Design the contact piece through which a levelling screw lifts the stage of a measuring instrument. The stage is an aluminium casting with a through hole, 5 mm in diameter and 5 mm long, 70 mm from the levelling pivot. The hole's lower mouth lies 2.2 mm above the pivot's height, and the contact face must lie exactly at that height. The screw's hardened tip, 4.3 mm across with a crown of 10 mm radius, pushes up from below with 40 to 70 N, and with 380 N in a knock. The stage leans up to 3.1° either way, so the tip rolls and slides a little on the face. Any dent shows as a levelling error. The joint is greased. Each instrument has two, which makes 4,000 a year.

A round crown on a flat face makes a tiny contact. At 380 N its radius is about 0.3 mm and the peak pressure about 2.1 GPa. Cast aluminium would dent at once. Stainless steel 420, hardened to about 50 HRC, starts to yield near 2.4 GPa, so it is turned, hardened and then ground.

The head is 8 mm across and 2.2 mm thick, which puts its face at the pivot's height. There the face hardly shifts sideways as the stage leans: 70 × (1 − cos 3.1°) is 0.1 mm, and rolling on the crown adds 0.5 mm. The contact stays near the middle.

The shank is 5.03 mm, a press fit of 0.03 mm in the hole, and ends 0.4 mm below the upper mouth with a chamfer to lead it in. The load doesn't rest on the press fit: the head's ring bears on the casting with 380 / 30.6 = 12 MPa.

The model, in CadQuery:

```python
"""Seat."""

import cadquery as cq

PIVOT_Z = 46  # where the two levelling axes cross
STAGE_Z = 48.2
PRESS = 0.03
SEAT_D = (5, 8)

STAGE_BOSS_Z = STAGE_Z + 5

seat = (
    cq.Workplane("XY", origin=(0, 0, PIVOT_Z))
    .circle(SEAT_D[1] / 2)
    .extrude(STAGE_Z - PIVOT_Z)
    .faces("<Z")
    .edges()
    .chamfer(0.3)
    .faces(">Z")
    .workplane()
    .circle((SEAT_D[0] + PRESS) / 2)
    .extrude(STAGE_BOSS_Z - 0.4 - STAGE_Z)
    .faces(">Z")
    .edges()
    .chamfer(0.4)
)

result = seat
```
